This is the shaft of a 5.5 kW robot servo motor, running both ways at up to 4,000 rpm with 75 N m in starts. Positions are from the mounting face, minus to the front: a keyed gear of 32 mm bore from −79 to −43, clamped endwise, a seal lip of 38 mm from −5 to 2, a 40 mm bearing from 8 to 26 that locates the shaft, a 44 mm brake hub from 27 to 54, a 50 mm rotor from 71 to 163, a 30 mm bearing from 177.5 to 193.5, and an encoder hub with a 6 mm stem at 210. The gear pushes sideways with up to 2.7 kN, and 4,500 shafts are needed a year.

Everything has to slide on from one end or the other, so the diameters fall away from a single 54 mm collar behind the rotor. Forward they run 50, 44, 40, 38 and 32 mm, and rearward 35, 30 and 14 mm. Gear, rotor and rear bearing each stand against one of these steps. The front bearing's step is too low to do this alone: the brake hub has to pass over it, which holds it to 44 mm, and its 0.5 mm chamfer leaves 43 mm, where a 6208 wants 47 mm and its own rounded corner can reach 44 mm. So the motor's designer is asked for a loose steel ring of 44.2 mm bore, 50 mm outside and 1 mm thick. The hub's seat starts at 26, 1 mm ahead of the hub, to carry this ring, and through it the bearing stands against the shrunk brake hub.

Bending is worst at the front bearing's face: 2.7 kN × 69 mm = 186 N m on 38 mm gives 35 MPa. 42CrMo4 bears that easily and can be hardened where the seal runs. The shaft is turned, and all seats are ground in one holding, so that gear, bearings and encoder share one axis.

Rotor and brake hub sit with 0.06 mm of interference. For the gear there are a 10 mm keyseat and an M10 thread in the shaft's end. The nose stops 0.5 mm short of the gear, so the washer clamps the gear. The rear end has a 6.1 mm hole for the encoder's stem.

The model, in build123d:

```python
"""Main motor shaft."""

import math
from typing import NamedTuple
from build123d import *

FLIP = Rot(180, 0, 0)
DRILL_POINT = 140
PITCH = {3: 0.5, 4: 0.7, 5: 0.8, 6: 1, 8: 1.25, 10: 1.5, 12: 1.75, 16: 2, 20: 2.5}
TAP_DRILL = {3: 2.5, 4: 3.3, 5: 4.2, 6: 5, 8: 6.8, 10: 8.5, 12: 10.2, 16: 14, 20: 17.5}
CLEARANCE = {3: 3.4, 4: 4.5, 5: 5.5, 6: 6.6, 8: 9, 10: 11, 12: 13.5, 16: 17.5, 20: 22}
CAP_HEAD = {3: (5.5, 2.5), 4: (7, 3), 5: (8.5, 4), 6: (10, 5), 8: (13, 6), 10: (16, 8), 12: (18, 10), 16: (24, 14), 20: (30, 17)}  # ISO 4762: head, key
BEARINGS = {"6004": (20, 42, 12), "6005": (25, 47, 12), "6204": (20, 47, 14), "6205": (25, 52, 15), "6206": (30, 62, 16), "6208": (40, 80, 18), "61916": (80, 110, 16)}
WAYS = {"+X": (1, 0, 0), "-X": (-1, 0, 0), "+Y": (0, 1, 0), "-Y": (0, -1, 0), "+Z": (0, 0, 1), "-Z": (0, 0, -1)}


def facing(way, x=0, y=0, z=0):
    """The plane through a point that looks along +X, -Y and so on."""
    return Plane((x, y, z), x_dir=(0, 1, 0) if "X" in way else (1, 0, 0), z_dir=WAYS[way])


def polar(radius, angle):
    return radius * math.cos(math.radians(angle)), radius * math.sin(math.radians(angle))


def rectangle(x0, x1, y0, y1, radius=0):
    return [(x0, y0, radius), (x1, y0, radius), (x1, y1, radius), (x0, y1, radius)]


def outline(corners):
    """A face from corners (x, y) or (x, y, radius)."""
    if sum(a[0] * b[1] - a[1] * b[0] for a, b in zip(corners, [*corners[1:], corners[0]])) < 0:
        corners = corners[::-1]
    points, bends, edges = [Vector(c[0], c[1]) for c in corners], [], []
    for k, (corner, p) in enumerate(zip(corners, points)):
        radius = corner[2] if len(corner) > 2 else 0
        back, on = (points[k - 1] - p).normalized(), (points[(k + 1) % len(points)] - p).normalized()
        half = math.radians(back.get_angle(on)) / 2
        run = radius / math.tan(half)
        bends.append((p + back * run, p + (back + on).normalized() * (radius / math.sin(half) - radius), p + on * run) if radius else (p,))
    for bend, following in zip(bends, [*bends[1:], bends[0]]):
        if len(bend) == 3:
            edges.append(Edge.make_three_point_arc(*bend))
        if (following[0] - bend[-1]).length > 1e-6:
            edges.append(Edge.make_line(bend[-1], following[0]))
    return Face(Wire(edges))


def chamfered(profile, size=0.5):
    """A turned profile (radius, z) with its outside corners broken."""
    turn = math.copysign(1, sum(a[0] * b[1] - a[1] * b[0] for a, b in zip(profile, [*profile[1:], profile[0]])))
    out = []
    for k, p in enumerate(profile):
        back, on = Vector(*profile[k - 1]) - Vector(*p), Vector(*profile[(k + 1) % len(profile)]) - Vector(*p)
        if p[0] and on.cross(back).Z * turn > 0 and abs(back.dot(on)) < 1e-6 and min(back.length, on.length) > 2 * size:
            out += [(p[0] + v.X / v.length * size, p[1] + v.Y / v.length * size) for v in (back, on)]
        else:
            out.append(p)
    return out


def stepped(z, steps, bore=0):
    """The profile of a shaft that starts at z, from steps (diameter, end)."""
    profile = [(bore / 2, z)]
    for d, end in steps:
        profile += [(d / 2, z), (d / 2, end)]
        z = end
    return [*profile, (bore / 2, z)]


def meridian(profile):
    return Plane.XZ * outline(profile)


class Gear(NamedTuple):
    module: float
    teeth: int
    width: float
    backlash: float = 0.12

    @property
    def radius(self):
        return self.module * self.teeth / 2

    @property
    def tip(self):
        return self.radius + self.module

    def sketch(self):
        """Involute teeth of 20 degrees, one of them on +x."""
        base, root = self.radius * math.cos(math.radians(20)), self.radius - 1.25 * self.module
        involute = lambda r: math.tan(math.acos(min(base / r, 1))) - math.acos(min(base / r, 1))
        half = lambda r: math.degrees((math.pi * self.module / 2 - self.backlash) / (2 * self.radius) + involute(self.radius) - involute(r))
        foot, edges = max(base, root), []
        radii = (foot, (foot + self.tip) / 2, self.tip)
        for k in range(self.teeth):
            a, b = 360 * k / self.teeth, 360 * (k + 1) / self.teeth
            edges.append(Edge.make_three_point_arc(*(polar(r, a - half(r)) for r in radii)))
            edges.append(Edge.make_three_point_arc(*(polar(self.tip, a + s * half(self.tip)) for s in (-1, 0, 1))))
            edges.append(Edge.make_three_point_arc(*(polar(r, a + half(r)) for r in radii[::-1])))
            gap = [polar(foot, a + half(foot)), *([polar(root, a + half(foot)), polar(root, b - half(foot))] if root < foot else []), polar(foot, b - half(foot))]
            edges += [Edge.make_line(p, q) for p, q in zip(gap, gap[1:])]
        return Face(Wire(edges))

    def phase(self, driver, driver_phase, toward):
        """Where a tooth of this gear points, if it lies in the direction toward from its driver."""
        return toward + 180 + 180 / self.teeth - (driver_phase - toward) * driver.teeth / self.teeth


class Pocket(NamedTuple):
    """A flat floor inside rounded corners. free: nothing stands round it, so a face mill takes it."""

    name: str
    floor: Plane
    corners: list
    height: float
    free: bool = False

    def cutters(self):
        return [self.floor.location * Solid.extrude(outline(self.corners), (0, 0, self.height))]


class Holes(NamedTuple):
    """Holes into a face. kind: drill, flat (counterbore), ream or tap; depth is that of the full diameter or thread; fine: its pitch, if not coarse."""

    name: str
    face: Plane
    points: list
    d: float
    depth: float
    kind: str = "drill"
    fine: float = 0

    @property
    def drill(self):
        """Diameter and full-diameter depth of the drill."""
        if self.kind == "tap":
            return self.d - self.fine if self.fine else TAP_DRILL[self.d], self.depth + 2 * (self.fine or PITCH[self.d])
        return (round(self.d - 0.3, 1), self.depth + 0.55) if self.kind == "ream" else (self.d, self.depth)

    def cutters(self):
        d, deep = self.drill
        point = 0 if self.kind == "flat" else d / 2 / math.tan(math.radians(DRILL_POINT / 2))
        step = [(d / 2, -self.depth), (d / 2, -deep)] if deep > self.depth else []
        tool = Solid.revolve(meridian([(0, 0), (self.d / 2, 0), (self.d / 2, -self.depth), *step, (0, -deep - point)]), 360, Axis.Z)
        return [self.face.location * Pos(x, y) * tool for x, y in self.points]


class Screws(NamedTuple):
    """A set of cap screws whose heads bear on a face, and that pass through grip before their thread holds. washer: bore, outside and thickness of one that is part of the grip."""

    face: Plane
    points: list
    d: float
    length: float
    grip: float
    washer: tuple = ()

    def moved(self, place):
        return self._replace(face=Plane(place * self.face.location))

    def places(self, frame=Location()):
        return [frame * self.face.location * Pos(x, y) for x, y in self.points]

    def clear(self, name="screw holes"):
        return Holes(name, self.face, self.points, CLEARANCE[self.d], self.grip + 0.5)

    def clear_from_behind(self, name="screw holes"):
        return Holes(name, Plane(self.face.offset(-self.grip).location * FLIP), [(x, -y) for x, y in self.points], CLEARANCE[self.d], self.grip + 0.5)

    def tapped(self, name="threads", depth=0):
        return Holes(name, self.face.offset(-self.grip), self.points, self.d, depth or math.ceil(self.length - self.grip + 1.5 * PITCH[self.d]), "tap")

    def sunk(self, height, name="spot faces"):
        d, under = (self.washer[1] + 1, self.washer[2]) if self.washer else (CAP_HEAD[self.d][0] + 2, 0)
        return Holes(name, self.face.offset(height), self.points, d, height + under, "flat")


def machine(features):
    """Cuts faces and seats first, then the holes."""
    for holes in (False, True):
        tools = [tool for f in features if isinstance(f, Holes) == holes for tool in f.cutters()]
        if tools:
            add(tools, mode=Mode.SUBTRACT)


class Key(NamedTuple):
    """A parallel key to DIN 6885 A, and how deep it lies in the shaft."""

    width: float
    height: float
    length: float
    sunk: float

    def seat(self, d, z):
        """The keyseat on the +x side of a shaft along z."""
        return Pocket("keyseat", facing("+X", d / 2 - self.sunk, 0, z), rectangle(-self.width / 2, self.width / 2, -self.length / 2, self.length / 2, self.width / 2), self.sunk + 1)

    def reach(self, d):
        """From the axis to the floor of the hub's keyway."""
        return d / 2 - self.sunk + self.height + 0.3

    def way(self, d):
        return outline(rectangle(0, self.reach(d), -self.width / 2, self.width / 2))


class Motor(NamedTuple):
    """A servo motor. Its mounting face is z = 0, the shaft points to -z and the plugs to +x."""

    size: float  # square flange
    body: float  # across the flats
    flange: float
    pilot: float
    circle: float
    screw: float
    shaft: float
    out: float
    stator: tuple
    end: float  # of the rear housing
    dome: tuple  # across the flats, top
    rotor: tuple  # seat, magnets
    shrink: float  # interference of rotor and brake hub
    room: float  # inside of the housings
    front: str
    rear: str
    tie: tuple  # circle, thread, length
    key: Key
    end_screw: float


MAIN = Motor(174, 174, 18, 114.3, 200, 12, 32, 79, (70, 163), 208, (78, 255), (50, 104), 0.06, 146, "6208", "6206", (168, 6, 130), Key(10, 8, 30, 5), 10)
BRAKE_Z = 26
END_WALL = 12
SHAFT_FIT = 0.01
END_GAP = 0.5
WAVE_SPRING = (5, 0.5, 2.5, 0.2)  # behind the rear bearing: width, strip, room, drawn into its seat
BOARD_THICK = 1.6
BOARD_RISE = 12.5
MAGNET_CARRIER = (10, 6)
MAGNET_GAP = 2.7
J1_PINION = Gear(3, 20, 36)
PINION = Gear(2.5, 24, 22)
WASHER_THICK = 4


def turned(profile):
    revolve(meridian(chamfered(profile)), Axis.Z)


def board_z(m):
    return m.end + BOARD_RISE


def front_bearing_z(m):
    """The brake's face holds this bearing's outer ring on its shoulder."""
    return BRAKE_Z - BEARINGS[m.front][2]


def rear_bearing_z(m):
    """This bearing's outer ring slides in its seat, against a wave spring."""
    return m.end - END_WALL - WAVE_SPRING[2] - BEARINGS[m.rear][2]


def seal_size(m):
    """Radial shaft seal to DIN 3760: bore, outside."""
    return (38, 52) if m is MAIN else (24, 35)


def magnet_z(m):
    """The shaft's rear end. A brass hub carries the encoder's code disc, and holds its magnet away from the steel."""
    return board_z(m) - BOARD_THICK - MAGNET_GAP - MAGNET_CARRIER[1]


def motor_shaft_profile(m):
    """The brake hub's seat starts 1 mm ahead of the hub, for a loose ring that is the main motor's front bearing's shoulder."""
    front, rear, end = BEARINGS[m.front], BEARINGS[m.rear], magnet_z(m)
    return stepped(END_GAP - m.out, [(m.shaft + SHAFT_FIT, -m.out + pinion_of(m).width), (seal_size(m)[0], front_bearing_z(m)), (front[0] + 0.01, BRAKE_Z), (front[0] + 4 + m.shrink, m.stator[0]),
                            (m.rotor[0] + m.shrink, m.stator[1]), (m.rotor[0] + 4, m.stator[1] + 6), (rear[0] + 5, rear_bearing_z(m)), (rear[0] + 0.01, rear_bearing_z(m) + rear[2]), (14, end)])


def pinion_of(m):
    return J1_PINION if m is MAIN else PINION


def key_z(m):
    return -m.out + pinion_of(m).width / 2


def end_screw(m):
    """Holds the pinion through its washer; on the shaft's end, z outward."""
    return Screws(Plane.XY.offset(WASHER_THICK), [(0, 0)], m.end_screw, 25 if m is MAIN else 16, WASHER_THICK)


def motor_shaft_cuts(m):
    return [end_screw(m).moved(facing("-Z", z=END_GAP - m.out).location).tapped("end thread"), Holes("magnet seat", facing("+Z", z=magnet_z(m)), [(0, 0)], 6.1, 7, "flat"), m.key.seat(m.shaft, key_z(m))]


profile = motor_shaft_profile(MAIN)
cuts = motor_shaft_cuts(MAIN)

with BuildPart() as piece:
    turned(profile)
    machine(cuts)

result = piece.part
```
